Design the fixed core of a drone's outrunner motor; heights are from the deck that it stands on, 2.5 mm thick and 50 mm wide. The deck has a 26 mm centre hole, four 4.5 mm holes on a 38 mm circle and a 9 mm lead hole 28 mm from the axis, on the deck's long centre line and midway between two of the four. A wound stator with a 26 mm bore sits from 9 to 27 mm, its coils reaching down to 6.5 mm, and runs 0.4 mm inside a turning magnet ring, 70 mm outside, whose lower edge is at 4 mm. Two 8 x 19 x 6 mm bearings carry the shaft, the lower from -2.5 mm, the upper ending at 27 mm with a 1 mm spring washer beneath. Thrust is 105 N, in either direction because some motors hang inverted, and torque 3 N m. The coils need cooling air. 900 a year.

The 0.4 mm air gap asks for stator and bearings on one true axis, so both seats are in one turned piece of 6061, which also draws heat from the coils.

- The tower is 25.96 mm outside. Its lower end drops 2.5 mm into the deck's hole and centres the motor; a 30 mm shoulder sets the stator at 9 mm.
- The bearing seats are 19.02 mm, with a 17 mm bore between them. Upward thrust pushes the lower bearing against that shoulder. In an inverted motor the bond round the bearing holds 105 N on 358 mm², about 0.3 MPa. The upper seat is 7 mm deep for bearing and washer.
- The foot is 2 mm thick, 2 mm clear of the magnet ring. Round the screws it thickens to 6 mm, just under the coils, for M4 threads. Torque is 3 N m / (4 x 19 mm) = 39 N a screw.
- Of six 9 mm holes, one passes the leads, and four reach past the deck's sides and let air in. The deck covers the sixth.

The part in CadQuery (millimetres):

```python
"""Motor base."""

from math import sqrt
import cadquery as cq

M4 = 4
LEAD_IN = 0.5
RUNNING_PLAY = 0.04
FOOT_D, FOOT_T, FOOT_BOSS_D, FOOT_BOSS_H, FOOT_PCD = 68, 2, 46, 6, 38
FOOT_VENT_D, FOOT_VENT_R, FOOT_VENTS = 9, 28, 6
TOWER_D, SPIGOT_H, STATOR_SEAT_D = 26, 2.5, 30
STATOR_Z = 9
STACK = 18
TOWER_TOP = STATOR_Z + STACK
BEARING_D = 19
BEARING_W = 6
BEARING_SHOULDER_D = 17
WAVE_GAP = 1
SEAT_PLAY = 0.02
FOOT_SCREWS = [(x * FOOT_PCD / sqrt(8), y * FOOT_PCD / sqrt(8)) for x in (-1, 1) for y in (-1, 1)]

seat, shoulder, upper = (BEARING_D + SEAT_PLAY) / 2, BEARING_SHOULDER_D / 2, TOWER_TOP - BEARING_W - WAVE_GAP
tower = (TOWER_D - RUNNING_PLAY) / 2
base = (
    cq.Workplane("XZ")
    .polyline([
        (seat + 0.3, -SPIGOT_H), (tower - LEAD_IN, -SPIGOT_H), (tower, LEAD_IN - SPIGOT_H), (tower, 0), (FOOT_D / 2, 0), (FOOT_D / 2, FOOT_T),
        (FOOT_BOSS_D / 2, FOOT_T), (FOOT_BOSS_D / 2, FOOT_BOSS_H), (STATOR_SEAT_D / 2, FOOT_BOSS_H), (STATOR_SEAT_D / 2, STATOR_Z),
        (tower, STATOR_Z), (tower, TOWER_TOP - LEAD_IN), (tower - LEAD_IN, TOWER_TOP), (seat + 0.3, TOWER_TOP), (seat, TOWER_TOP - 0.3),
        (seat, upper), (shoulder, upper), (shoulder, BEARING_W - SPIGOT_H), (seat, BEARING_W - SPIGOT_H), (seat, 0.3 - SPIGOT_H),
    ])
    .close()
    .revolve(360, (0, 0, 0), (0, 1, 0))
    .faces(">Z").workplane(origin=(0, 0, 0))
    .pushPoints(FOOT_SCREWS)
    .hole(M4)
    .polarArray(FOOT_VENT_R, 0, 360, FOOT_VENTS)
    .hole(FOOT_VENT_D)
)

result = base
```
